In a small rover's wheel, a drive plate sits some way outboard of the wheel's web. A spacer between them clamps the web to the hub and passes the torque on.

- The web's outer face is the datum. The plate's seat lies 15.5 mm outboard.
- Six M3 screws on a 64 mm circle run through plate, spacer and web into the hub.
- The plate is 70 mm across, and so is the hub's flange behind the web.
- Inside, the hub is 47 mm across, and a collar on the plate, 50 mm across, reaches 7 mm in. Neither may be touched.
- Peak torque is 2.4 N m.
- It turns in the open, in dust.
- Twelve a year.

The torque asks for almost nothing: in a ring 70 mm across with a 1.2 mm wall it makes 2400 / (2 × 3700 × 1.2) = 0.3 MPa. What needs metal is the clamping under each screw.

So the drum is a thin wall with six bosses inside it, each 6.4 mm across round a 3.4 mm hole. A boss has 23 mm² to press on, and 1 kN from a screw gives 43 MPa there, safe for 6061. The bosses leave a clear bore of 57.6 mm, well off the plate's collar. The closed wall keeps dust off the hub's end.

I turn the ring from tube and face it to 15.5 mm, then mill the wall thin between the bosses. The mill works half the depth from each side, so a slim cutter needs to reach only 8 mm. The inside corners have a radius of 3.2 mm to let a 6 mm cutter round.

The part in build123d (millimetres):

```python
"""Hub drum. Clamps the wheel to the hub; six bosses inside its thin wall carry the screws."""

import math
from build123d import *

CLEAR = {2: 2.4, 2.5: 2.9, 3: 3.4, 4: 4.5}
INSIDE_CORNER = 3.2
HUB_FLANGE = 70
HUB_CIRCLE = 64
DRUM_L, DRUM_WALL, DRUM_BOSS = 15.5, 1.2, 6.4
HANGING = (Align.CENTER, Align.CENTER, Align.MAX)


def polar(r, angle):
    return r * math.cos(math.radians(angle)), r * math.sin(math.radians(angle))


def circle_of(d, count, start=0):
    return [polar(d / 2, start + 360 * k / count) for k in range(count)]


def section(*corners):
    """Half section of a turned piece. A corner is (diameter, z), (diameter, z, chamfer) or (diameter, z, 0, radius)."""
    with BuildSketch(Plane.XZ) as sketch:
        Polygon(*[(d / 2, z) for d, z, *_ in corners], align=None)
        for d, z, *edge in corners:
            corner = sketch.vertices().sort_by_distance((d / 2, z))[0]
            if len(edge) == 1:
                chamfer(corner, edge[0])
            elif edge:
                fillet(corner, edge[1])
    return sketch.sketch


def cutter_rounded(sketch, r):
    """Each face of the sketch with the corners that a cutter of radius r leaves in it."""
    return [Face(face.outer_wire().offset_2d(-r).offset_2d(r)) for face in sketch.faces()]


def hole(d, depth):
    Cylinder(d / 2, depth, align=HANGING, mode=Mode.SUBTRACT)


HUB_SCREWS = circle_of(HUB_CIRCLE, 6)
DRUM_BORE = HUB_CIRCLE - DRUM_BOSS


def hub_drum_section():
    return section((DRUM_BORE - 1, 0), (HUB_FLANGE, 0, 0.2), (HUB_FLANGE, DRUM_L, 0.2), (DRUM_BORE - 1, DRUM_L))


with BuildSketch() as room:
    Circle(HUB_FLANGE / 2 - DRUM_WALL)
    with Locations(*HUB_SCREWS):
        Circle(DRUM_BOSS / 2, mode=Mode.SUBTRACT)
with BuildPart() as drum:
    revolve(hub_drum_section())
    extrude(cutter_rounded(room.sketch, INSIDE_CORNER)[0], DRUM_L, dir=(0, 0, 1), mode=Mode.SUBTRACT)
    with Locations(*[(x, y, DRUM_L) for x, y in HUB_SCREWS]):
        hole(CLEAR[3], DRUM_L)

result = drum.part
```
